Each side of a robot stands on a beam that rocks about its middle and carries a wheel leg at each end. Design the beam. Datum: its middle, below the pivot.

- Pivot hub: a flat foot 70 mm long on top, with M6 threads pointing down, 26 either way from the middle.
- Leg posts: at 265 either way, on the outboard side. Each has an upright face, a ledge 30 below the hub's foot, and two M6 threads, 26 either side of the post's centre and 15 above the ledge. The face stands 15 outboard of the hub's threads.
- Every M6 bolt is tightened to about 9 kN. Sleeves of 12 mm outside diameter can go round them.
- Worst load at one wheel: 500 N sideways at the ground, 371 below the beam's centre and 95 outboard of it, with 240 N upward.
- Cable clips with 3.5 mm tapping screws go on the inboard side, 211.5 either way, 7 above the underside.
- Outdoors, in mud. 50 a year.

The wheel twists the beam with 500 x 0.371 + 240 x 0.095 = 208 N m, so it should be a closed section. The hub's foot and the posts' ledges leave 30 mm of height, which a stock square tube of 30 x 30 x 2 fills with flat faces for both.

At the edge of the hub's foot the twist gives 66 MPa of shear, and the two bending loads together 87 MPa. Combined that is 144 MPa, against 170 for 6063-T6.

Bolts at 9 kN would crush a hollow tube. Each bolt hole is therefore 6.2 mm in the wall next to the post or hub, and 12.2 mm in the opposite wall. A sleeve slips in through the larger hole and stands on the inside of the far wall, so the bolt clamps solid metal.

The tube is sawn to 600 mm, 35 beyond each post's centre, drilled in a jig and anodised. Two 2.8 mm holes take the clips' screws directly in the 2 mm wall.

The part in build123d (millimetres):

```python
"""Rocker tube."""

from build123d import *

WHEELBASE = 530
STEER_Y = WHEELBASE / 2
TAPPER_PILOT = 2.8  # for the clips' tapping screws 3.5, in the tube's wall
TUBE, TUBE_WALL, TUBE_Z = 30, 2, 371
CLAMP_L = 70
CLAMP_PITCH = 52
SLEEVE_HOLE = 12.2
BOLT_HOLE = 6.2
P_CLIP_Y = 200
P_CLIP_Z = 363
P_CLIP_SCREW = 11.5
DOWN = (Align.CENTER, Align.CENTER, Align.MAX)


def face_at(origin, out):
    """A plane on a face, z pointing out of the metal."""
    return Plane(origin=origin, z_dir=out)


def hole(origin, out, d, depth, lead=0.0):
    with Locations(face_at(origin, out)):
        Cylinder(d / 2, depth, align=DOWN, mode=Mode.SUBTRACT)
        if lead:
            Cone(d / 2, d / 2 + lead, lead, align=DOWN, mode=Mode.SUBTRACT)


def clamp_holes():
    """Along the tube: bolts across it at each post, and bolts up through it at the hub."""
    posts = [end * STEER_Y + s * CLAMP_PITCH / 2 for end in (-1, 1) for s in (-1, 1)]
    return posts, [s * CLAMP_PITCH / 2 for s in (-1, 1)]


P_CLIP_SCREWS = [(s * (P_CLIP_Y + P_CLIP_SCREW), P_CLIP_Z - TUBE_Z) for s in (-1, 1)]

posts, hub = clamp_holes()
with BuildPart() as tube:
    with BuildSketch(Plane.XZ):
        Rectangle(TUBE, TUBE)
        Rectangle(TUBE - 2 * TUBE_WALL, TUBE - 2 * TUBE_WALL, mode=Mode.SUBTRACT)
    extrude(amount=STEER_Y + CLAMP_L / 2, both=True)
    for y in posts:
        hole((TUBE / 2, y, 0), (1, 0, 0), BOLT_HOLE, TUBE_WALL)
        hole((-TUBE / 2, y, 0), (-1, 0, 0), SLEEVE_HOLE, TUBE_WALL)
    for y in hub:
        hole((0, y, TUBE / 2), (0, 0, 1), BOLT_HOLE, TUBE_WALL)
        hole((0, y, -TUBE / 2), (0, 0, -1), SLEEVE_HOLE, TUBE_WALL)
    for y, z in P_CLIP_SCREWS:
        hole((-TUBE / 2, y, z), (-1, 0, 0), TAPPER_PILOT, TUBE_WALL)

result = tube.part
```
